Small drones skate and rattle on tables, so each leg of this one gets a foot; that makes 400,000 a year. The leg ends in a flat face 2.2 mm above the floor, about 11 mm across, with a 4 mm hole through a wall of 1 mm. Above the wall there is free space 6.6 mm across and more than 10 mm high. A crooked landing can put the whole weight, 1.6 N, on one foot. It should go in by hand, stay in and leave no marks on furniture.

Grip and quiet call for something soft, and fitting by hand calls for something that squeezes through its own hole. A thermoplastic elastomer does both and is moulded like any plastic, without the curing time of rubber.

The foot is a round plug. Its neck is 4 mm across and 1 mm long, to match hole and wall. Above it a barb of 4.8 mm squeezes through and springs out behind the wall; its tapered tip starts it in the hole. A shoulder of 10 mm bears on the leg's face and stays inside its outline.

The sole is a ring, 7 mm outside and 3.6 mm inside, with a hollow in the middle. At 1.6 N it presses with 1.6 / 28 = 0.06 MPa, far too little to mark wood. The outer edge slopes, so the foot slides over a carpet's loops. The mould parts at the shoulder, which leaves the sole clean.

The model, in CadQuery:

```python
"""Foot."""

import cadquery as cq

WALL = 1.0
LEG_END_Z = 2.2
FOOT, FOOT_SOLE = 10, 7
FOOT_PLUG, FOOT_BARB = 4, 0.4

result = (
    cq.Workplane("XZ")
    .polyline([
        (0, 0.9), (1.6, 0.9), (1.8, 0), (FOOT_SOLE / 2, 0), (FOOT / 2, 1.3), (FOOT / 2, LEG_END_Z), (FOOT_PLUG / 2, LEG_END_Z),
        (FOOT_PLUG / 2, LEG_END_Z + WALL), (FOOT_PLUG / 2 + FOOT_BARB, LEG_END_Z + WALL), (FOOT_PLUG / 2 - 0.4, LEG_END_Z + 2.6), (0, LEG_END_Z + 2.6),
    ])
    .close()
    .revolve(360, (0, 0, 0), (0, 1, 0))
)
```
